Plastic cover panels, 4 mm thick, stand upright against the edges of a robot's metal plates, and each needs joining to its plate at a few points without a mark on its outside. At each point the plate, 4 or 5 mm thick, has a 6.6 mm hole for an M5 screw, 19 mm from the panel's inner face. The screw comes from the plate's far side, where a nut on the near side can't be reached. A kick or a pull on the panel brings up to 100 N to one point, square to the panel and 15 mm from the plate. Panels come off for service. There are eight such points on a robot, which makes 1,600 a year.

An angle does this with the least work: one leg is bonded to the panel, the other lies on the plate and is tapped M5. It is sawn from 30 × 30 × 5 mm steel angle in 30 mm lengths, so there is nothing to cut out or fold. Tumbling takes off the burrs, and zinc keeps it from rusting.

The thread is 19 mm from the bonded face, to meet the plate's hole. The 5 mm leg gives the screw five millimetres of thread, so no nut is needed.

The bonded face is 30 × 30 = 900 mm², and 100 N pulls on it with 0.11 MPa on average. The same pull bends the leg with 100 × 15 = 1.5 N m. On 30 × 5²/6 = 125 mm³ that is 12 MPa.

CAD program (build123d, mm):

```python
"""Panel lug. Angle 30 x 30 x 5, bonded to a panel by its face at x = 0"""

from math import radians, sin, tan
from build123d import *

LUG, LUG_T, LUG_HOLE = 30, 5, 19


def outline(*corners):
    """A face through corners (x, y) or (x, y, radius)."""
    points, runs = [Vector(c[0], c[1]) for c in corners], []
    for k, (corner, here) in enumerate(zip(corners, points)):
        back, ahead = (points[k - 1] - here).normalized(), (points[(k + 1) % len(points)] - here).normalized()
        radius, half = corner[2] if len(corner) > 2 else 0, radians(back.get_angle(ahead)) / 2
        reach = radius / tan(half)
        runs.append((here + back * reach, here + (back + ahead).normalized() * (radius / sin(half) - radius), here + ahead * reach) if radius else (here,))
    edges = []
    for run, following in zip(runs, runs[1:] + runs[:1]):
        if len(run) == 3:
            edges.append(Edge.make_three_point_arc(*run))
        if (following[0] - run[-1]).length > 1e-6:
            edges.append(Edge.make_line(run[-1], following[0]))
    face = Face(Wire(edges))
    return face if face.normal_at().Z > 0 else -face


with BuildPart() as lug:
    with BuildSketch(Plane.XZ):
        add(outline((0, 0), (LUG, 0), (LUG, LUG_T), (LUG_T, LUG_T), (LUG_T, LUG), (0, LUG)))
    extrude(amount=LUG / 2, both=True)
    with Locations((LUG_HOLE, 0, 0)):
        Hole(5 / 2)

result = lug.part
```
